- Holds a carbide pad beside a band saw blade so that the blade can't twist. Each of two guides has one on the left and one on the right: 1,600 a year.
- Datum: the blade's middle plane and the guide's tip.
- Pad: 18 x 7.5 x 2 mm. Its face stands 0.4 mm from the datum plane, its middle 12.5 mm from the tip.
- Guide head: a groove 13.4 mm wide and 3 mm deep, leaning 40° away from the blade, with an M5 thread 14.5 mm aside and 27 mm from the tip.
- A 10 mm rod on the datum plane, 30 mm from the tip, must pass between the blocks.
- The pad must adjust at least 1 mm either way for blade thickness and wear.
- A guard begins 44 mm from the tip.
- Load: at worst the whole 150 N of hand feed, sideways.
- Chips and coolant mist.

The carbide takes the rubbing, so the block itself only has to be flat, stiff and easy to braze. I laser cut it from C45 and grind both sides and the pad's seat to 7.5 mm thickness, which backs the pad over its full width.

It is a 13 mm wide strip that leans 40° like its groove. The lean carries it past the 10 mm rod with 1.5 mm to spare; an upright strip would stand in the rod's way.

The lower end is cut parallel to the blade, 2.4 mm from its middle plane: 0.4 mm of gap plus the 2 mm pad. The slanting cut makes this seat nearly 20 mm long, enough for the whole pad.

A slot, 6 x 10 mm, runs along the lean. Moving the block 2 mm shifts the pad 1.3 mm sideways. Of a 150 N side load only 150 x cos 50° = 96 N acts along the slot and is left to friction; the groove's wall takes the rest.

Both faces are alike, so the same piece turned round serves the other side. It is blackened after brazing.

The model, in build123d:

```python
"""Side block."""

import math
from functools import cache
from build123d import *

BACK = (1, 0, 0)
LEFT = (0, 1, 0)
UP = (0, 0, 1)
CUT = Mode.SUBTRACT
BLADE_T = 0.65
BLOCK_LEAN, BLOCK_W, BLOCK_T, BLOCK_GAP, BLOCK_SCREW = 40, 13, 7.5, BLADE_T / 2 + 0.075, (14.5, 27)
GUIDE_HEAD_H = 57
CARBIDE_PAD_T = 2
BLOCK_TAIL, PAD_SEAT = 12, BLOCK_GAP + CARBIDE_PAD_T


def at(point, way=UP, spin=0):
    """The place whose z axis points along way; on an upright face its y axis points up."""
    level = Vector(UP).cross(Vector(way))
    return Plane(point, x_dir=level if level.length > 1e-6 else BACK, z_dir=way).location * Rot(0, 0, spin)


def polar(radius, degrees):
    return radius * math.cos(math.radians(degrees)), radius * math.sin(math.radians(degrees))


def block(x0, x1, y0, y1, z0, z1, mode=Mode.ADD):
    with Locations(((x0 + x1) / 2, (y0 + y1) / 2, (z0 + z1) / 2)):
        Box(abs(x1 - x0), abs(y1 - y0), abs(z1 - z0), mode=mode)


def outline(plane, corners):
    """A sketch through corners (u, v) or (u, v, radius)."""
    with BuildSketch(plane) as sketch:
        Polygon(*[corner[:2] for corner in corners], align=None)
        for u, v, radius in (corner for corner in corners if len(corner) == 3 and corner[2]):
            fillet(sketch.vertices().sort_by_distance((u, v, 0))[0], radius)
    return sketch.sketch


def sketch_plane(axis, place):
    return {"X": (Plane.YZ.offset(place), BACK), "Y": (Plane.XZ.offset(-place), LEFT), "Z": (Plane.XY.offset(place), UP)}[axis]


def prism(axis, start, end, corners, mode=Mode.ADD):
    """An outline extruded along X (corners are y, z), Y (x, z) or Z (x, y)."""
    plane, way = sketch_plane(axis, start)
    extrude(outline(plane, corners), amount=end - start, dir=way, mode=mode)


def slots(wide, long, places, depth):
    with BuildSketch(*[Plane(place) for place in places]) as sketch:
        SlotOverall(long, wide)
    extrude(sketch.sketch, amount=depth, mode=CUT)


def side_block_outline(hand, wide, long, gap):
    """A strip through the block's screw, leaning away from the blade and cut off gap from its middle plane."""
    across, along = polar(1, -BLOCK_LEAN), polar(1, 90 - BLOCK_LEAN)
    corners = []
    for offset, reach in ((wide / 2, None), (wide / 2, long), (-wide / 2, long), (-wide / 2, None)):
        y, z = BLOCK_SCREW[0] + offset * across[0], BLOCK_SCREW[1] + offset * across[1]
        reach = (gap - y) / along[0] if reach is None else reach
        corners.append((hand * (y + reach * along[0]), z + reach * along[1]))
    return corners


@cache
def make_side_block(thick=BLOCK_T, seat=PAD_SEAT):
    (y, z), *corners = side_block_outline(1, BLOCK_W, BLOCK_TAIL, CARBIDE_PAD_T)
    with BuildPart() as side:
        prism("X", -thick / 2, thick / 2, [(y, z, 0.6), *[(*corner, 1) for corner in corners]])
        block(-thick, thick, 0, seat, 0, GUIDE_HEAD_H, CUT)
        slots(6, 10, [at((-thick / 2, *BLOCK_SCREW), BACK, 90 - BLOCK_LEAN)], thick)
    return side.part


result = make_side_block()
```
